A survey boat's drive hangs in a clamp on a board at the bow; this is the clamp's port side wall, 20 a year, in water and grit. Datum is the tilt axis. The tilting block is 58 mm wide and turns on 10 mm shoulder screws, 16 mm long from its sides. It swings from upright to flat forward, and must hold at steps between. Its 7.94 mm latch pin lies 104 mm from the axis, below it when upright, moves 8 mm toward the axis to release, and ends 36.5 mm from the middle. The 22 mm board has its top 40 mm below the axis and its front face 13 mm aft; an M6 safety screw comes through it 86 mm down. A clamp crosspiece bears forward of a face 123 mm aft, on an M6 screw 63 mm down. An M5 screw holds a spacer 134 mm aft, 36 mm down; it is 59 mm long and keeps this wall's inner face 29.5 mm from the middle. The pin loads this wall with 600 N, the pivot with 520 N.

The wall must hook over the board, carry the pivot and guide the latch, all in fixed relation, so it is milled from one 6061-T6 plate and anodised. At 15 mm thick it leaves 1 mm of the 16 mm shoulder for running play.

The inner face has a curved track 8 mm deep with seven notches, one every 15 degrees. The pin reaches 7 mm into it: 600 N on about 6.2 × 7.94 mm is 12 MPa. The track's ends also stop the tilt. A 6.5 mm hole through each notch lets grit out, yet is too small for the pin.

The front leg lies against the board, with a threaded hole 14.5 mm deep for the safety screw. The rear leg backs up the crosspiece. An 8 mm round relief in the hook's corner lets a square-edged board seat fully. The outer face has pockets 2.5 mm deep.

CAD program (build123d, mm):

```python
"""Port cheek."""

import functools
import math
from build123d import *

BOARD_Y = 1228
BOARD_T = 22
BOARD_TOP = -79
SAFETY_Z = -86  # two screws tie the cheeks to the board, from the pivot
PIVOT_Y = 1263
PIVOT_Z = -39
CHEEK_T = 15
CHEEK = [(125, 13, 2), (-145, 19, 42), (-145, -76, 4), (-123, -76, 2), (-123, -27, 18), (-43, -27, 6), (-36, -40, 3), (-13, -40),
         (-13, -116, 2), (94, -116, 115)]
CHEEK_PANELS = [[(-17, 10, 4), (-139, 13, 36), (-139, -28, 3.3), (-131, -28, 3.3), (-131, 5, 28), (-17, 1, 4)],
                [(-17, -4, 4), (-126, 0, 16), (-126, -21, 3.5), (-17, -21, 4)], [(17, 8, 4), (116, 6, 3.5), (110, -20, 4), (17, -20, 4)],
                [(-5, -28, 4), (104, -28, 3.5), (83, -108, 98), (-5, -108, 4)]]
PANEL_DEEP, TRACK_DEEP, RELIEF_D, NOTCH_WINDOW = 2.5, 8, 8, 6.5
LATCH_R = 104
LATCH_LIFT = 8
LATCH_D = 8
NOTCH_STEP = 15
STOW = 90
BRIDGE_Y = -123
BRIDGE_Z = -63
WEB_AT = (-134, -36)
TAPS = {"Transducer pad": 10, "Tray boss": 13, "Yoke screw": 9.2, "Block screw": 7.5,
        "Board stay": 20, "Board strap": 15, "Strap pad": 13, "Post head": 16, "Mast plug": 17, "Upright screw": 10, "Top arm screw": 10, "Lid screw": 7, "Data box": 12, "Clamp web": 12,
        "Pivot screw": 15, "Plate screw": 8, "Cover screw": 11.5, "Sensor screw": 6, "Tie bolt": 18, "Brush screw": 7, "Safety screw": 14.5}
PITCH = {3: 0.5, 4: 0.7, 5: 0.8, 6: 1, 8: 1.25, 10: 1.5}
CLEAR = {3: 3.4, 4: 4.5, 5: 5.5, 6: 6.6, 8: 9}
X = Vector(1, 0, 0)
Y = Vector(0, 1, 0)
UP = (Align.CENTER, Align.CENTER, Align.MIN)
CUT = Mode.SUBTRACT


def sin(angle):
    return math.sin(math.radians(angle))


def cos(angle):
    return math.cos(math.radians(angle))


def polar(r, angle, z=0):
    return Vector(r * cos(angle), r * sin(angle), z)


def outline(points):
    """A face through corners (u, v), or (u, v, radius) where the corner is rounded."""
    corners, turns, edges = [Vector(*p[:2]) for p in points], [], []
    for k, (here, point) in enumerate(zip(corners, points)):
        back, on = (corners[k - 1] - here).normalized(), (corners[(k + 1) % len(points)] - here).normalized()
        r, half = point[2] if len(point) > 2 else 0, back.get_angle(on) / 2
        cut = r * cos(half) / sin(half)
        turns.append((here + back * cut, here + (back + on).normalized() * (r / sin(half) - r), here + on * cut) if r else (here,))
    for turn, following in zip(turns, turns[1:] + turns[:1]):
        if len(turn) == 3:
            edges.append(Edge.make_three_point_arc(*turn))
        if (following[0] - turn[-1]).length > 1e-4:
            edges.append(Edge.make_line(turn[-1], following[0]))
    return Face(Wire(edges))


def prism(points, start, end, plane=Plane.XY, mode=Mode.ADD):
    prisms([(points, start)], end - start, plane, mode)


def prisms(sketches, length, plane=Plane.XY, mode=Mode.ADD):
    """Extrudes several (corners, start) sketches as one feature."""
    extrude([plane.offset(start) * outline(points) for points, start in sketches], amount=length, dir=plane.z_dir, mode=mode)


def pin(d, start, way, length, mode=Mode.ADD):
    with Locations(Plane(start, z_dir=way)):
        Cylinder(d / 2, length, align=UP, mode=mode)


def hole(d, start, way, depth):
    pin(d, start, way, depth, CUT)


def holes(d, starts, way, depth):
    with Locations(*(Plane(start, z_dir=way) for start in starts)):
        Cylinder(d / 2, depth, align=UP, mode=CUT)


def pilot_depth(d, depth):
    return depth + 2.5 * PITCH[d]


def tapped(d, start, way, depth):
    """A blind metric thread, and the drilled hole under it."""
    hole(d, start, way, depth)
    hole(d - PITCH[d], start, way, pilot_depth(d, depth))


def countersunk(d, start, way, depth):
    """The hole for an ISO 10642 screw."""
    with Locations(Plane(start, z_dir=way)):
        Cone(1.12 * d, d / 2, 0.62 * d, align=UP, mode=CUT)
    hole(CLEAR[d], start, way, depth)


def port(make, *sizes):
    with BuildPart() as part:
        add(make(*sizes).mirror(Plane.YZ))
    return part.part


NOTCHES = range(-STOW, 1, NOTCH_STEP)
NOTCH_WINDOWS = [(0, LATCH_R * cos(a), LATCH_R * sin(a)) for a in NOTCHES]
SEAT_CORNER = (BOARD_Y + BOARD_T - PIVOT_Y, BOARD_TOP - PIVOT_Z)


def latch_track():
    """The latch pin's way in a cheek, with its notches."""
    width, r = LATCH_D + 0.2, LATCH_R - LATCH_LIFT
    with BuildSketch() as track:
        SlotArc(Edge.make_three_point_arc(*(polar(r, a) for a in (-STOW, -STOW / 2, 0))), width + 0.4)
        with PolarLocations(r + LATCH_LIFT / 2, len(NOTCHES), -STOW, STOW, endpoint=True):
            SlotCenterToCenter(LATCH_LIFT, width)
    return track.sketch


@functools.cache
def make_cheek():
    with BuildPart() as part:
        with BuildSketch(Plane.YZ):
            add(outline(CHEEK))
            with Locations(SEAT_CORNER):
                Circle(RELIEF_D / 2, mode=CUT)
        extrude(amount=CHEEK_T)
        for panel in CHEEK_PANELS:
            prism(panel, CHEEK_T - PANEL_DEEP, CHEEK_T, Plane.YZ, CUT)
        extrude(Plane.YZ * latch_track(), amount=TRACK_DEEP, dir=X, mode=CUT)
        holes(NOTCH_WINDOW, NOTCH_WINDOWS, X, CHEEK_T)
        hole(10, (0, 0, 0), X, CHEEK_T)
        countersunk(5, (CHEEK_T, *WEB_AT), -X, CHEEK_T)
        hole(CLEAR[6], (CHEEK_T / 2, BRIDGE_Y, BRIDGE_Z), -Y, 30)
        tapped(6, (CHEEK_T / 2, SEAT_CORNER[0], SAFETY_Z), Y, TAPS["Safety screw"])
    return part.part


result = port(make_cheek)
```
